- Joins a drone's folding arm to its frame and landing leg.
- Datum: fold axis at x = 0, x outward; z = 0 on the arm tube's axis.
- Frame plates lie on faces z = -35 and z = 34, with M4 screws at x = -63 and -31, y = ±25.5.
- An 18 mm leg comes up 20 mm from z = -35 at x = -48.7, and pushes upward in landings. A lug welded to it lies under the lower plate, and the two lower screws at x = -31 hold it.
- The arm's end turns on an 8 mm pin at z = -26. It is 42.8 wide over its bushes, has its top at z = 25 when open, and swings 90 degrees down.
- An M8 hand screw at x = 28 enters a seat in that top from above, through an O-ring 13 across.
- Two 6 mm leads and one 3 mm lead pass from frame to tube, through a foam guard that fills the way over the leg.
- An upright foam strip 8 mm wide on each outside face, at x = -48.7, seals the end of a frame side panel.
- Rotor lift: 140 N upward at x = 425.
- 800 a year; wet.

Lift turns the arm upward about the pin with 60 N m, so I stop it with a bridge over the arm's end: flight holds the joint shut, and the hand screw only works on the ground. The bridge is solid from x = 10 to 39. At its middle the force is 60 N m / 24.5 mm = 2.4 kN. Across the 43 mm fork, 9 mm of thickness less the screw's hole and O-ring seat gives about 100 MPa, well below the yield of 6061-T6.

Pin, bridge, leg seat and plate faces must agree closely, so the root is milled from one block. Two cheeks 8 mm thick carry the pin and the M4 threads. Outside pockets thin them to 2.5 mm where neither needs metal, and an 8 mm web between the pockets carries the foam strip.

The leg ends in an 18.2 mm bore, in a boss across the fork. Its 3 mm roof takes the landing push, and the leads run over it. An O-ring seat is sunk round the M8 thread.

The part in CadQuery (millimetres):

```python
"""Arm root."""

import math
import cadquery as cq

PITCH = {3: 0.5, 4: 0.7, 5: 0.8, 6: 1, 8: 1.25}  # the M4 screws go in with medium-strength thread locker, the hand screw without
LEAD_IN = 0.4
FOLD_R = 275
PIN_Z = -26
PIN_D = 8
ROOT_IN, ROOT_OUT, ROOT_BOTTOM, ROOT_TOP = -70, 39, -35, 34
ROOT_W, ROOT_GAP, BRIDGE, BRIDGE_RELIEF, BRIDGE_START, BRIDGE_SKIN = 59, 43, 9, -30, 10, 3
ROOT_KNEE, ROOT_CHIN = 8, -8
ROOT_SCREW_X, ROOT_SCREW_Y = (-63, -31), 25.5
ROOT_SCREWS = [(x, s * ROOT_SCREW_Y) for x in ROOT_SCREW_X for s in (1, -1)]
ROOT_FLOOR, ROOT_WELL, ROOT_BOSS, FORK_R, FORK_L = -12, -15, 24, 8.5, 100  # fork, cable way and the leg's boss
CHEEK_POCKETS = [[(-67, -20), (-53, -20), (-53, 19), (-67, 19)],
                 [(-45, -20), (-24, -20), (-24, -31), (-12, -31), (-12, -15), (22, -15), (34, -3), (34, 29), (-22, 29), (-22, 19), (-45, 19)]]
CHEEK_DEPTH, CHEEK_R = 5.5, 3.2
LOCK_X = 28
LOCK_D = 8
RING_SEAT = (13, 1)
SOCKET_TOP = ROOT_TOP - BRIDGE
LEG_AT = 160
LEG_IN = 20


def tan(degrees):
    return math.tan(math.radians(degrees))


def spun(points, origin, way):
    """The body of a half section of (radius, height) about the line from origin along way."""
    body = cq.Workplane("XZ").polyline(points).close().revolve(360, (0, 0, 0), (0, 1, 0))
    return cq.Workplane(obj=body.val().moved(cq.Plane(origin, normal=way).location))


def bore(origin, way, diameter, depth, lead=0):
    """The room of a flat-bottomed hole, with a lead-in chamfer at its mouth."""
    r = diameter / 2
    return spun([(0, 0), (r + lead, 0), *([(r, lead)] if lead else []), (r, depth), (0, depth)], origin, way)


def tap_depths(size, thread):
    """How deep the tap and the drill's full diameter go for that much thread."""
    return thread, thread + 2 * PITCH[size]


def tapped(origin, way, size, thread):
    """The room of a blind tapped hole, with its drill point."""
    core, (_, drilled) = (size - PITCH[size]) / 2, tap_depths(size, thread)
    return spun([(0, 0), (size / 2, 0), (size / 2, thread), (core, thread), (core, drilled), (0, drilled + core / tan(70))], origin, way)


def gap(x, length, bottom, top):
    """The room between the cheeks, centred on x, with rounded corners."""
    return (
        cq.Workplane("XY", origin=(x, 0, bottom))
        .rect(length, ROOT_GAP)
        .extrude(top - bottom)
        .edges("|Z")
        .fillet(FORK_R)
    )


LEG_X = LEG_AT * math.sqrt(2) - FOLD_R
ROOT_THREAD, LEG_BORE = 10.5, 18.2

side = ROOT_W / 2
root = (
    cq.Workplane("XZ")
    .polyline([(ROOT_IN, ROOT_BOTTOM), (ROOT_KNEE, ROOT_BOTTOM), (ROOT_OUT, ROOT_CHIN), (ROOT_OUT, ROOT_TOP), (ROOT_IN, ROOT_TOP)])
    .close()
    .extrude(side, both=True)
    .edges("|Y")
    .edges(cq.selectors.BoxSelector((0, -1, ROOT_BOTTOM - 1), (ROOT_OUT + 1, 1, 0)))
    .fillet(16)
)

# the cable way over the leg's boss, and the fork under the bridge
root = root.cut(gap(ROOT_WELL - FORK_L / 2, FORK_L, ROOT_FLOOR, ROOT_TOP))
for s in (-1, 1):
    root = root.cut(gap(LEG_X + s * (FORK_L + ROOT_BOSS) / 2, FORK_L, ROOT_BOTTOM, SOCKET_TOP))
root = root.cut(gap((BRIDGE_START + BRIDGE_RELIEF) / 2, BRIDGE_START - BRIDGE_RELIEF, SOCKET_TOP, ROOT_TOP - BRIDGE_SKIN))

for start in (-side, side - CHEEK_DEPTH):
    for corners in CHEEK_POCKETS:
        pocket = (
            cq.Workplane("XZ", origin=(0, -start, 0))
            .polyline(corners)
            .close()
            .extrude(CHEEK_DEPTH)
            .edges("|Y")
            .fillet(CHEEK_R)
        )
        root = root.cut(pocket)

for x, y in ROOT_SCREWS:
    root = root.cut(tapped((x, y, ROOT_TOP), (0, 0, -1), 4, ROOT_THREAD))
    root = root.cut(tapped((x, y, ROOT_BOTTOM), (0, 0, 1), 4, ROOT_THREAD))
root = root.cut(bore((LEG_X, 0, ROOT_BOTTOM), (0, 0, 1), LEG_BORE, LEG_IN, LEAD_IN))
root = root.cut(bore((0, -side, PIN_Z), (0, 1, 0), PIN_D, ROOT_W, LEAD_IN))
root = root.cut(bore((LOCK_X, 0, ROOT_TOP), (0, 0, -1), LOCK_D, BRIDGE))
root = root.cut(bore((LOCK_X, 0, ROOT_TOP), (0, 0, -1), *RING_SEAT))

result = root
```
